Inside a battery cabinet, a tray 209 mm wide slides in under a flat cover and plugs into a socket at the rear that floats 2 mm. The tray's lid runs 13.3 mm below the cover's inner face, and nothing yet stops the tray's rear end from wandering toward the cover. Design the piece that does; two serve each tray, centred 68 mm either side of the bay's middle.

It is fixed for good to the 1.0 mm cover, with nothing showing outside. Measured from the cabinet's front edge, a cross rail ends at 34.2 mm and a bulkhead's flange starts at 476.2. The middle 50 mm of the lid carries a sprung catch and must stay free. With the cabinet tilted 10 degrees, a tray leans with about 30 N. We build 4,000 cabinets a year, so 16,000 pieces.

The gap to the lid has to be smaller than the socket's 2 mm float and still let the tray slide. I choose 1.5 mm, which makes the guide 13.3 - 1.5 = 11.8 high.

A channel does this with little steel: a web that lies flat on the cover for spot welding, and two flanges whose edges face the lid. It is 24 mm wide, so at 68 mm off the middle it stays well clear of the catch. 30 N on two channels is nothing for 1.0 mm galvanised sheet, and welding the length of the web also stiffens the cover.

It runs from 36.2 to 473 mm, about 2 mm clear of the rail and 3 of the bulkhead's flange, so the tray is guided nearly all the way in.

There are no holes. At 16,000 a year the blanks are cropped from coil as wide as the guide is long, 436.8 mm, with no side scrap, and folded twice on the brake.

The part in OpenSCAD (millimetres):

```openscad
// Tray guide.

$fn = 96;

SIDES = [-1, 1];
WIDTH = 85;
THICK = 1.2;
THIN = 1.0;
// inner faces of pan and cover
FLOOR_X = WIDTH / 2 - THICK;
ROOF_X = THIN - WIDTH / 2;
RAIL_Y = THICK + THIN;
RAIL_DEPTH = 32;
BLOCK_W = 65;
BLOCK_L = 151;
// blocks 1 wider and higher still fit
PLAY = 0.5;
GUIDE_PLAY = 1.5;
FOAM_SET = 5.5;
// fuse and plug are wired in the bay behind the rows
ROW_END = FOAM_SET + 3 * BLOCK_L;
END_BAY = 30.5;
TRAY_L = ROW_END + END_BAY;
// inner faces of lid and tray
LID_X = -BLOCK_W / 2 - PLAY;
BED_X = BLOCK_W / 2 + PLAY;
BEAD_H = 1.5;
TRAY_X = FLOOR_X - BEAD_H - THIN - BED_X;
TRAY_Y = 11;
BULKHEAD_Y = TRAY_Y + TRAY_L + 5;
WIRE_SHELF = 30;
GUIDE_X = TRAY_X + LID_X - THIN - GUIDE_PLAY;
GUIDE_W = 24;
GUIDE_Y = [RAIL_Y + RAIL_DEPTH + 2, BULKHEAD_Y - WIRE_SHELF - 2];
GUIDE_H = GUIDE_X - ROOF_X;

eps = 0.01;

// A U, filled, open end toward +x; r: radius of its bends, about centres 2 * THIN inside the heels.
module trough(r, height) {
    bend = 2 * THIN;
    width = GUIDE_W - 2 * bend + 2 * r;
    hull() {
        for (s = SIDES)
            translate([bend, s * (GUIDE_W / 2 - bend)])
                circle(r);
        translate([bend, -width / 2])
            square([height - bend, width]);
    }
}

module guide() {
    translate([0, GUIDE_Y[1], 0])
        rotate([90, 0, 0])
            linear_extrude(GUIDE_Y[1] - GUIDE_Y[0])
                difference() {
                    trough(2 * THIN, GUIDE_H);
                    trough(THIN, GUIDE_H + eps);
                }
}

guide();
```
